Behind the front flange of a sheet steel cabinet, this part turns 90° clockwise, seen from the front, with a lock's spindle, draws the door 2.5 mm onto its foam seal and holds it there. Taking the lock's axis and the flange's rear face as datum, the opening's edge is 25 mm from the axis, the flange is flat from 28 mm on and the side wall is 48 mm away; the spindle has a shoulder level with the flange's rear face and a 7.9 mm square 4.56 mm long behind it, with an M5 screw and a 15 mm washer in its end, and the lock body stops the turn with edges 7.5 mm from the axis on a ring of 7.8 mm inside radius. The seal pulls with 275 N on each of two locks, or 550 N on one that draws the door in alone, and 4,000 are needed a year.

This is a short lever in bending, so it is cut by laser from 4.76 mm S700MC plate, with a yield of 700 MPa, and zinc plated. When one cam draws the door in alone, the stress across its full width, just outside the square hole, is estimated at 255 MPa. Beside the hole only 3.5 mm of metal is left on each side, 7 of the 15 mm, and the same moment gives up to 546 MPa there, 154 under the yield. The screw's clamping takes off a part of this, but how much is not known. A cam of S355, with a yield of 355, would be up to 191 over it and could bend for good, so the stronger steel is needed. This is still to be tested.

The cam reaches 34 mm from the axis. That puts 6 mm on the flat part of the flange and leaves 14 mm to the side wall. Turned away, only its 7.5 mm half width points toward the flange, so the door is free.

A bevel is ground on the leading edge over the last 14 mm, 2.6 mm deep at 20°. As the door has to come in by 2.5 mm, the edge slips behind the flange before the seal is squeezed.

The 15 mm width meets the stops, and the heel, rounded to 7.5 mm, turns 0.3 mm inside their ring. The plate is 0.2 mm thicker than the square is long, so the end screw clamps it.

The part in CadQuery (millimetres):

```python
"""Lock cam, about the lock's axis: x points to the side wall when locked, and z = CAM_T lies on the flange's rear face."""

import math
import cadquery as cq

LOCK_SQUARE = 8
CAM_T, CAM_W, CAM_REACH = 4.76, 15, 34  # S700MC plate: S355 could bend beside the square hole
BEVEL_L, BEVEL_H, BEVEL_ANGLE = 14, 2.6, 20  # the cam's lead-in

blank = (
    cq.Workplane("XY")
    .moveTo(0, -CAM_W / 2)
    .lineTo(CAM_REACH, -CAM_W / 2)
    .lineTo(CAM_REACH, CAM_W / 2)
    .lineTo(0, CAM_W / 2)
    .threePointArc((-CAM_W / 2, 0), (0, -CAM_W / 2))
    .close()
    .extrude(CAM_T)
    .edges("|Z and >X")
    .fillet(3)
)
square = cq.Workplane("XY").rect(LOCK_SQUARE, LOCK_SQUARE).extrude(CAM_T).edges("|Z").fillet(1)

lead_in = [
    (-CAM_W / 2, CAM_T),
    (-CAM_W / 2, CAM_T - BEVEL_H),
    (BEVEL_H / math.tan(math.radians(BEVEL_ANGLE)) - CAM_W / 2, CAM_T),
]
bevel = cq.Workplane("YZ", origin=(CAM_REACH, 0, 0)).polyline(lead_in).close().extrude(-BEVEL_L)

cam = blank.cut(square).cut(bevel)  # draws the door onto its seal

result = cam
```
